Inside a pipe crawler, a bevel gear pair runs in grease next to wiring and electronics. Design the cover that keeps the two apart; 40 are needed a year.

Origin: where the axle's line meets the machine's middle plane. x points to the motor, z out along the axle.
- Gear wheel on the axle: Ø61.3, from z 37.6 outward.
- Pinion: Ø32.7, its axis along x at z 28; its end screw begins at x 18.1.
- Motor wall: flat face at x 34, from 28 below to 32 above the axle, with M3 threads at z 6, 22.5 above and below. The motor's four screws are sunk in it, in Ø9.5 counterbores on a 42 mm circle round the pinion's axis.
- Side plate: flat face at z 57, with an open Ø50 bearing cup round the axle, and a 4 mm dowel at x −39 standing 6.5 proud.
- The cover goes on over the pinion along x; the wheel then enters from the side plate.
- A second gear pair lies beyond z 0.

The space to enclose is two cylinders that cross at right angles, open toward two faces. Milled, that would be a deep block with awkward corners; forty a year do not pay for a mould. Printed in PA12 powder it is one piece, and nylon stands grease.

Walls are 2 mm. The wheel's room is 63.6 across and the pinion's 35.2, so about 1.2 mm stays free round the teeth. The wheel's room is wider than the bearing cup, so it covers the cup too.

A 3 mm flange lies on the motor wall, covers the motor's sunk screws and takes both M3 screws. It starts at z 1, clear of the neighbouring gear pair. At the far side a lug with a 4.2 mm hole slips over the side plate's dowel. The hole's mouth is countersunk, so that the dowel finds it blind.

The cover has no seal of its own. No screw presses its rim on the side plate, and a powder print is true to about 0.3 mm only, so grease could creep out there. Both open faces are therefore set in silicone flange sealant: the flange as it is screwed on, the rim just before the side plate closes. Silicone fills such a gap and cures on nylon, where anaerobic sealant may stay wet; a neutral-curing kind spares the electronics. Both faces are kept free of grease until then. A rim that prints long is first rubbed down to z 57, or it would hold the side plate off the motor wall.

CAD program (CadQuery, mm):

```python
"""Gear cover."""

import cadquery as cq

WALL_IN = 57
HULL_DOWEL = (4, 14)
MOTOR_Y = 28
MOTOR_FACE = 56
MOTOR_BULKHEAD_T = 22
GEAR_COVER_T, WHEEL_ROOM, PINION_ROOM = 2, (63.6, 35.5), (35.2, 16)  # the grease room: diameter and floor round the wheel, and round the pinion
GEAR_FLANGE, GEAR_COVER_SCREW, GEAR_LUG = (3, 28), (22.5, 6), (-39, 10, 8)  # thick and half high; height and station; place, diameter and length
CLEAR = {3: 3.4, 4: 4.5, 5: 5.5, 6: 6.6, 8: 9}

SIDES = (-1, 1)
GEAR_FACE = MOTOR_FACE - MOTOR_BULKHEAD_T


def gear_room(wall):
    wheel_floor, pinion_floor = WHEEL_ROOM[1] - wall, PINION_ROOM[1] - wall
    wheel = (
        cq.Workplane("XY", origin=(0, 0, wheel_floor))
        .circle(WHEEL_ROOM[0] / 2 + wall)
        .extrude(WALL_IN - wheel_floor)
    )
    pinion = (
        cq.Workplane("YZ", origin=(pinion_floor, 0, MOTOR_Y))
        .circle(PINION_ROOM[0] / 2 + wall)
        .extrude(GEAR_FACE - pinion_floor)
    )
    return wheel.union(pinion)


(thick, half), (lug_x, lug_d, lug_l) = GEAR_FLANGE, GEAR_LUG

flange = cq.Workplane("XY", origin=(GEAR_FACE - thick, 0, 1)).box(
    thick, 2 * half, WALL_IN - 1, centered=(False, True, False)
)
lug = (
    cq.Workplane("XY", origin=(lug_x + lug_d / 2, 0, WALL_IN))
    .slot2D(2 * lug_d, lug_d)
    .extrude(-lug_l)
)

# both open faces are set in silicone flange sealant
cover = gear_room(GEAR_COVER_T).union(flange).union(lug).cut(gear_room(0))

cover = (
    cover.copyWorkplane(cq.Workplane("YZ", origin=(GEAR_FACE, 0, 0)))
    .pushPoints([(s * GEAR_COVER_SCREW[0], GEAR_COVER_SCREW[1]) for s in SIDES])
    .hole(CLEAR[3], thick)
)
cover = (
    cover.copyWorkplane(cq.Workplane("XY", origin=(0, 0, WALL_IN)))
    .pushPoints([(lug_x, 0)])
    .cskHole(HULL_DOWEL[0] + 0.2, 5.6, 90, lug_l)
)

result = cover
```
